Job: carry the two wheel rockers of an indoor transport robot, one on each side, on a common axis.

Distances from the robot's centre line, the same on both sides:
- frame boss, holding the shaft by a set screw: 146 to 186.3 mm
- rocker, between the faces of its bronze bushes' flanges: 187 to 298 mm; each bush bears over 30 mm
- rocker's load: 5 kN upward, acting at about 305 mm; allow double for shocks

The rocker swings ±2.6° all day and is greased. It needs 0.7 mm of end play at its outer face too, where a 5 mm washer retains it. An M10 stud passes through that washer into the shaft and also carries a cover; its thread reaches 13 mm past the washer. The space between the bosses is free. We build 150 robots a year.

One through shaft keeps both rockers in line and lets their bending moments meet in the middle instead of in the frame's thin walls.

At the boss's outer face the lever is 305 - 186 = 119 mm. Twice 5 kN gives 1,190 N m. At 40 mm diameter that is about 190 MPa; at 30 mm it would be 450 MPa. The load lies outboard of the bushes, so the outer one carries about 6.7 kN, or 6,700 / (40 x 30) = 5.6 MPa, which suits greased bronze.

Small swings wear a shaft always in the same place, so I use hardened shafting. Its ends are turned and tapped, then it is ground to 39.94 mm, leaving 0.06 mm of play in a 40 mm bush.

The length is 597.4 mm, which puts each end 0.7 mm beyond the outer flange. The M10 threads are 24 mm deep, more than the stud's 13. A 1 mm chamfer leads the shaft through the bushes.

CAD program (build123d, mm):

```python
"""Pivot shaft."""

from functools import cache
from build123d import *

PIVOT_D = 40
PIVOT_PLAY = 0.06
BUSH_FLANGE = 3
HUB_X1 = 295
END_PLAY = 0.7
PIVOT_X = HUB_X1 + BUSH_FLANGE + END_PLAY
DOWN = Rot(180, 0, 0)


def tapped(size, depth, place):
    """A blind tapped hole in the open part: the thread, and three pitches of core hole beyond it."""
    pitch = {4: 0.7, 6: 1, 8: 1.25, 10: 1.5}[size]
    with Locations(place):
        Cylinder(size / 2, depth, align=(Align.CENTER, Align.CENTER, Align.MAX), mode=Mode.SUBTRACT)
        Cylinder((size - pitch) / 2, depth + 3 * pitch, align=(Align.CENTER, Align.CENTER, Align.MAX), mode=Mode.SUBTRACT)


def broken(outline):
    """The (r, z) corners of a turned outline given as (diameter, z) or (diameter, z, chamfer)."""
    points, out = [Vector(p[0] / 2, p[1]) for p in outline], []
    for k, (p, given) in enumerate(zip(points, outline)):
        neighbours = (points[k - 1], points[(k + 1) % len(points)])
        out += [p + (q - p).normalized() * given[2] for q in neighbours] if len(given) > 2 else [p]
    return [(round(p.X, 4), round(p.Y, 4)) for p in out]


def half_section(outline):
    """The sketch that a turned piece is revolved from."""
    with BuildSketch(Plane.XZ) as section:
        Polygon(*broken(outline), align=None)
    return section.sketch


PIVOT_TAP = (10, 24)
PIVOT_SHAFT = [(0, -PIVOT_X), (PIVOT_D - PIVOT_PLAY, -PIVOT_X, 1), (PIVOT_D - PIVOT_PLAY, PIVOT_X, 1), (0, PIVOT_X)]


@cache
def make_pivot_shaft():
    with BuildPart() as shaft:
        revolve(half_section(PIVOT_SHAFT), Axis.Z)
        for end in (Pos(0, 0, PIVOT_X), Pos(0, 0, -PIVOT_X) * DOWN):
            tapped(*PIVOT_TAP, end)
    return shaft.part


result = make_pivot_shaft()
```
